Please design the pinion on a robot's forearm-roll motor. Distances are from the motor's mounting face.

The motor shaft is plain, 11 mm in diameter and 18 mm long, with a flat 1 mm deep from 3.5 mm on. It has no thread in its end. The shaft points into a 26 mm passage through the housing wall, which opens into the gear room at 33 mm. There the pinion meets a wheel of module 0.7 with 125 teeth, 20°, from 34 to 42 mm; centre distance 49.7 mm. Keep clear of another gear from 50 mm on.

Peak torque is 1.8 N m either way, at about 4,000 rpm, in grease. The pinion is fitted to the motor on the bench, before the motor goes in. Quantity: 300 a year.

The centre distance leaves 17 teeth, 13.3 mm over the tips. That is too small to bore for an 11 mm shaft, and the shaft ends 16 mm short of the wheel anyway. So the pinion is a stepped piece: a hub on the shaft, a neck, and solid teeth beyond.

The hub is 22 mm across, 2 mm clear of the passage all round, with a blind 11 mm bore 15 mm deep. An M4 set screw, 12 mm from the motor's face, bears on the flat. The 9.8 mm neck is thinner than the 10.15 mm tooth root and 10 mm long, so a small hob, about 20 mm across, runs out clear of the hub.

Tooth force is 1.8 / 0.00595 = 303 N. It bends the root with about 303 / (8 × 0.7 × 0.30) = 180 MPa, and the neck, 14 mm back, with 46 MPa. 16MnCr5 is case hardened at the teeth only, which leaves the set screw's thread tough.

CAD program (FreeCAD, mm):

```python
"""Pinion of the forearm-roll motor, J4. It lies along z, and the motor's mounting face is at z = 56."""

import math
import FreeCAD as App
import Part
from FreeCAD import Vector

EDGE_BREAK = 0.5
BACKLASH = 0.015  # what each tooth is thinner than its half of the pitch

# Gear
module, teeth = 0.7, 17
start, end = 90, 99
radius = module * teeth / 2
tip = module * (teeth + 2)

# Blank: hub, neck and gear along z, with the motor shaft's bore
hub_r, hub_start, hub_end = 22 / 2, 60, 80
neck_r = 9.8 / 2
bore_r, bore_end = 11 / 2, 75


def polar(radius, angle, z=0):
    return Vector(radius * math.cos(math.radians(angle)), radius * math.sin(math.radians(angle)), z)


def spun(corners):
    """Revolves corners (r, z) about z."""
    points = [Vector(r, 0, z) for r, z in corners]
    face = Part.Face(Part.makePolygon(points + points[:1]))
    return face.revolve(Vector(0, 0, 0), Vector(0, 0, 1), 360)


def tooth_gaps():
    """The ring of gaps round an involute gear of 20 degrees, whose first tooth points along x."""
    base, root, top = radius * math.cos(math.radians(20)), radius - 1.25 * module, tip / 2 + 0.05

    def flank(r, tooth, way):
        roll = [math.tan(a) - a for a in (math.radians(20), math.acos(min(base / r, 1)))]
        half = (math.pi * module / 2 - BACKLASH) / (2 * radius) + roll[0] - roll[1]
        return polar(r, 360 * tooth / teeth + way * math.degrees(half), start)

    middle, edges = (base + top) / 2, []
    for k in range(teeth):
        edges += [
            Part.LineSegment(flank(root, k, -1), flank(base, k, -1)).toShape(),
            Part.Arc(flank(base, k, -1), flank(middle, k, -1), flank(top, k, -1)).toShape(),
            Part.LineSegment(flank(top, k, -1), flank(top, k, 1)).toShape(),
            Part.Arc(flank(top, k, 1), flank(middle, k, 1), flank(base, k, 1)).toShape(),
            Part.LineSegment(flank(base, k, 1), flank(root, k, 1)).toShape(),
            Part.LineSegment(flank(root, k, 1), flank(root, k + 1, -1)).toShape(),
        ]
    toothed = Part.Face(Part.Wire(edges)).extrude(Vector(0, 0, end - start))
    return Part.makeCylinder(tip + 1, end - start, Vector(0, 0, start)).cut(toothed)


blank = spun([
    (0, bore_end),
    (0, end),
    (tip / 2 - EDGE_BREAK, end),
    (tip / 2, end - EDGE_BREAK),
    (tip / 2, start),
    (neck_r, start),
    (neck_r, hub_end),
    (hub_r - EDGE_BREAK, hub_end),
    (hub_r, hub_end - EDGE_BREAK),
    (hub_r, hub_start + EDGE_BREAK),
    (hub_r - EDGE_BREAK, hub_start),
    (bore_r + EDGE_BREAK, hub_start),
    (bore_r, hub_start + EDGE_BREAK),
    (bore_r, bore_end),
])

# M4, tapped through into the bore from +X
J4_SET_SCREW = Part.makeCylinder(4 / 2, 7, Vector(11, 0, 68), Vector(-1, 0, 0))

piece = blank.cut(tooth_gaps())
piece = piece.cut(J4_SET_SCREW)

result = piece
Part.show(result)
```
